The fixed foot of a robot arm stands on a flat steel face with four M10 threads on a 216 mm circle and two 6 mm pins, one round and one diamond, on a 226 mm circle, and holds the first joint's drive: body 100 mm in diameter, flange 146 mm with its underside 98 mm above the sole, eight M5 threads on a 132 mm circle reached only from below, a 3 mm clocking pin on that circle, and a tail down to 36 mm above the sole. The next link turns above it, with a seam of 170 mm diameter at 157.5 mm height and a 160 mm skirt that dips 5 mm inside, past a lip seal, and a zero mark at -7 degrees, counted from the front; at the rear a connector plate of 92 x 122 mm, with M4 screws at 82 x 110 mm, sits 136 mm from the axis, centred 70 mm up, and goes in with a 68 mm wide circuit board on its back. It carries 600 N m of tipping and 460 N m of twist in a braked stop, is wiped and splashed, needs an earth screw, and 100 are wanted a year.

The base is a hollow shell with a box on one side and an inner ledge, 100 times a year. Turning it from solid would waste most of the billet, so it is a cored sand casting in A356, heat-treated to T6, then turned, milled and painted.

The outside flares from 170 mm at the seam to 242 mm at the sole. That brings the bolt circle outside the drive, and the M10 screws go straight down in drafted scoops to seats 15 mm above the sole. Most walls are 5 mm.

The drive stands on a ledge machined to 8 mm, with a 100 mm pilot bore. Eight M5 screws from below hold it: 8 × 9 kN × 0.15 × 66 mm = 710 N m by friction, against 460. The bore above is 161 mm, which lets the drive in and clears the skirt. The seal has a rebate in the top face.

The connector box is milled square at 136 mm, with a 72 × 100 mm window. The earth screw goes into bare metal under the ledge.

The sole and the connector face are plain, and splashes could creep in there to the board and the drive. So both are fitted on a bead of neutral silicone of the alkoxy type, which leaves aluminium and copper alone (the oxime type can attack copper): on the sole inside the bolt circle, where the land is 10 mm wide, and on the connector face between the window and the screws. Whoever takes the base or the plate off has to clean the faces and lay a new bead.

The eight marks below the seam start at -7 degrees, so that the first lies under the next link's zero mark when the joint is at zero. A start at -6 degrees would miss it by 1 degree or 1.5 mm.

The part in CadQuery (millimetres):

```python
"""Base."""

import math
import cadquery as cq

BASE_H = 157.5  # base face to A1
SEAM = 59.5  # from the drive's ledge to the seam of its joint
SEAM_GAP = 0.6
LEAD_IN, DRAFT = 0.5, 1.5
SEAL_W = 2.5
SEAL_DEPTH = 3
SKIRT_D = 160
BASE_FLARE = [(121, 0), (118, 24), (106, 72), (92, 126), (85, BASE_H)]
BASE_WALL, BASE_SOLE, BASE_SOLE_D, BASE_UNDERCUT_D = 5, 8, 184, 146
BASE_BOLT_CIRCLE, BASE_SEAT, SCOOP_D = 216, 15, 23
BASE_PIN_CIRCLE = 226
BASE_PIN = 6
PIN_SCOOP_D = 10
PIN_SCOOP_Z = 26
BASE_MARKS, BASE_MARK_D, BASE_MARK_Z, BASE_MARK_DEPTH = 8, 4, 150, 3
BOX_BACK, BOX_W, BOX_H, BOX_WALL, BOX_STOCK = 136, 104, 140, 8, 5.5  # connector box; its drafted back is milled square
WINDOW_W, WINDOW_H, WINDOW_Z, WINDOW_CORNER = 72, 100, 70, 8.5
PLATE_SCREWS = (82, 110)
BASE_EARTH = (118, 157.5)
PITCH = {4: 0.7}
CLEARANCE = {5: 5.5, 10: 11}
SPOT = 1.5
CLOCK_PIN = 3
CLOCK_PIN_OUT = 3

# The A1 drive
GEAR_CIRCLE, GEAR_SCREWS = 132, 8
LEDGE_T = 9
BODY_D = 100
EARTH_SCREW = 4
MOUTH_D = SKIRT_D + 1
LEDGE_Z = BASE_H - SEAM
LEDGE_UNDER = LEDGE_Z - LEDGE_T + 1

PLATE_PLACE = cq.Plane(origin=(-BOX_BACK, 0, WINDOW_Z), xDir=(0, -1, 0), normal=(-1, 0, 0))


def level(z):
    return cq.Workplane("XY", origin=(0, 0, z))


def on_circle(circle, angle):
    a = math.radians(angle)
    return circle / 2 * math.cos(a), circle / 2 * math.sin(a)


def flare(wall=0):
    return (
        cq.Workplane("XZ")
        .spline([(r - wall, z) for r, z in BASE_FLARE])
        .lineTo(0, BASE_H)
        .lineTo(0, 0)
        .close()
        .revolve(360, (0, 0, 0), (0, 1, 0))
    )


def connector_box(back, width, z0, z1):
    outline = cq.Sketch().rect(back - 40, width).vertices().fillet(8)
    return (
        cq.Workplane("XY", origin=(-(back + 40) / 2, 0, z0))
        .placeSketch(outline)
        .extrude(z1 - z0, taper=DRAFT)
    )


def scoops(wall=0):
    """The hollows over the four bolts and the two pins; with a wall, the metal round them."""
    hollows = []
    for circle, start, count, d, floor in (
        (BASE_BOLT_CIRCLE, 45, 4, SCOOP_D, BASE_SEAT + SPOT),
        (BASE_PIN_CIRCLE, 90, 2, PIN_SCOOP_D, PIN_SCOOP_Z),
    ):
        low = 0 if wall else floor
        width = d + 2 * wall
        hollows.append(
            level(low)
            .polarArray(circle / 2 + 10, start, 360, count)
            .slot2D(20 + width, width)
            .extrude(BASE_H - low, taper=-DRAFT)
        )
    return hollows


def base_outside():
    body = flare().union(connector_box(BOX_BACK + BOX_STOCK, BOX_W, 0, BOX_H))
    for scoop in scoops():
        body = body.cut(scoop)
    return body


def base_room():
    """Under the ledge of the A1 drive and over it."""
    room = flare(BASE_WALL).union(
        connector_box(BOX_BACK - BOX_WALL + 2, BOX_W - 2 * BASE_WALL, BASE_SOLE, BOX_H - BASE_WALL)
    )
    sole = level(-1).circle(150).circle(BASE_SOLE_D / 2).extrude(BASE_SOLE + 1)
    ledge = level(LEDGE_Z - LEDGE_T - 1).circle(BASE_FLARE[3][0] + 9).extrude(LEDGE_T + 3)
    rim = level(BASE_H - 14).circle(95).circle((MOUTH_D - 6) / 2).extrude(15)
    bosses = cq.Workplane(PLATE_PLACE).rarray(*PLATE_SCREWS, 2, 2).circle(8).extrude(-12)
    for solid in (sole, ledge, rim, *scoops(BASE_WALL), bosses):
        room = room.cut(solid)
    return room


def motor_seat_bore():
    """Seam face, seal rebate, mouth, ledge, the motor's pilot bore and the undercut below it."""
    face, mouth, pilot = SEAM - SEAM_GAP / 2, MOUTH_D / 2, BODY_D / 2
    profile = [
        (0, -LEDGE_T - 2),
        (BASE_UNDERCUT_D / 2, -LEDGE_T - 2),
        (BASE_UNDERCUT_D / 2, 1 - LEDGE_T),
        (pilot, 1 - LEDGE_T),
        (pilot, -LEAD_IN),
        (pilot + LEAD_IN, 0),
        (mouth, 0),
        (mouth, face - SEAL_DEPTH),
        (mouth + SEAL_W, face - SEAL_DEPTH),
        (mouth + SEAL_W, face),
        (90, face),
        (90, SEAM + 1),
        (0, SEAM + 1),
    ]
    return (
        cq.Workplane("XZ", origin=(0, 0, LEDGE_Z))
        .polyline(profile)
        .close()
        .revolve(360, (0, 0, 0), (0, 1, 0))
    )


def base_holes():
    """The solids that the holes take away."""
    gear_screws = (
        level(LEDGE_UNDER)
        .polarArray(GEAR_CIRCLE / 2, 0, 360, GEAR_SCREWS)
        .circle(CLEARANCE[5] / 2)
        .extrude(LEDGE_T)
    )
    bolts = level(0).polarArray(BASE_BOLT_CIRCLE / 2, 45, 360, 4).circle(CLEARANCE[10] / 2).extrude(BASE_SEAT)
    bolt_seats = level(BASE_SEAT).polarArray(BASE_BOLT_CIRCLE / 2, 45, 360, 4).circle(10).extrude(5)
    pins = level(0).polarArray(BASE_PIN_CIRCLE / 2, 90, 360, 2).circle(BASE_PIN / 2).extrude(PIN_SCOOP_Z)

    plate = cq.Workplane(PLATE_PLACE).rarray(*PLATE_SCREWS, 2, 2)
    plate_threads = plate.circle(4 / 2).extrude(-7.5)
    plate_cores = (
        cq.Workplane(PLATE_PLACE)
        .rarray(*PLATE_SCREWS, 2, 2)
        .circle((4 - PITCH[4]) / 2)
        .extrude(-7.5 - 3 * PITCH[4])
    )

    mark = (
        cq.Workplane("YZ", origin=(BASE_FLARE[-1][0] + 2 - BASE_MARK_DEPTH, 0, BASE_MARK_Z))
        .circle(BASE_MARK_D / 2)
        .extrude(BASE_MARK_DEPTH + 1)
    )
    # the first lies under the next link's zero mark
    marks = [mark.rotate((0, 0, 0), (0, 0, 1), -7 + 360 * k / BASE_MARKS) for k in range(BASE_MARKS)]

    # Takes the free end of a clocking dowel, clear of all gear screws
    clock_hole = (
        level(LEDGE_Z)
        .moveTo(*on_circle(GEAR_CIRCLE, 90 + 90 / GEAR_SCREWS))
        .circle((CLOCK_PIN + 0.1) / 2)
        .extrude(-CLOCK_PIN_OUT - 0.5)
    )
    # In the underside of the ledge
    earth = level(LEDGE_UNDER).moveTo(*on_circle(*BASE_EARTH)).circle(EARTH_SCREW / 2).extrude(LEDGE_T)
    return [gear_screws, bolts, bolt_seats, pins, plate_threads, plate_cores, *marks, clock_hole, earth]


# The sole and the connector face are each fitted on a bead of sealant, inside their screws
base = base_outside().cut(motor_seat_bore()).cut(base_room())
base = base.cut(cq.Workplane(PLATE_PLACE).rect(200, 400).extrude(20))

window = cq.Sketch().rect(WINDOW_W, WINDOW_H).vertices().fillet(WINDOW_CORNER)
base = base.cut(cq.Workplane(PLATE_PLACE).placeSketch(window).extrude(-BOX_WALL - 4))

for hole in base_holes():
    base = base.cut(hole)

result = base
```
